An upright spray bar on a greenhouse cart, which is both pipe and support for its nozzles. Quantity 150 a year.

Datum: the lowest nozzle's height, on the bar's axis.
- Three nozzles, at 0, 350 and 700 mm up, screw into round welded bosses, 17.9 mm across, all on the side facing the cart.
- Two flat arms, 30 mm high, are welded to the same side at 140 and 590 mm up. Their tips end 12.5 mm from the axis.
- Liquid enters at the bottom and goes on from the top to another bar. Threaded end pieces are made to suit this part and welded in.
- 15 l/min passes, at up to 50 bar.
- Crop can catch an end and pull sideways with 100 N.
- Plant-protection chemicals inside and out.

Making the pipe carry its own nozzles saves a separate rail and its clips. Stainless 304 tube stands the chemicals on both faces and welds to bosses and arms.

The arms' tips call for a 25 mm outside diameter. With a 2 mm wall, 50 bar gives a hoop stress of 5 × 21 / (2 × 2) = 26 MPa. Even tripled at the edge of a port it stays under 80 MPa, against a yield near 210. The 21 mm bore passes 15 l/min at 0.7 m/s, so all nozzles see nearly the same pressure.

The tube is 840 mm long, from 60 mm below the lowest nozzle to 80 mm above the highest. Its lower end stands 200 mm from the nearest arm; a 100 N pull there makes 20 N m, or 26 MPa.

It is sawn square and drilled with three 18 mm holes through one wall only. They fit the bosses with 0.1 mm to spare, which leaves a tight joint to weld.

The model, in CadQuery:

```python
"""Lower bar. z = 0 is its lower end, 60 mm below the lowest nozzle; the side facing the cart is -Y."""

import cadquery as cq

BAR_D, BAR_WALL = 25, 2
UPPER_Z = (1560, 2625)
LOWER_Z = (500, 1340)
END_H = 8
BOSS_D = 18
NOZZLE_STEP = 350
NOZZLE_REACH = 27
NOZZLE_ZS = [UPPER_Z[1] + END_H + NOZZLE_REACH - k * NOZZLE_STEP for k in range(7)]
LOWER_PORTS = NOZZLE_ZS[4:]

span = LOWER_Z
ports = LOWER_PORTS

bar = (
    cq.Workplane("XY")
    .circle(BAR_D / 2)
    .circle(BAR_D / 2 - BAR_WALL)
    .extrude(span[1] - span[0])
)
port_holes = (
    cq.Workplane("XZ")
    .pushPoints([(0, z - span[0]) for z in ports])
    .circle(BOSS_D / 2)
    .extrude(BAR_D)
)

result = bar.cut(port_holes)
```
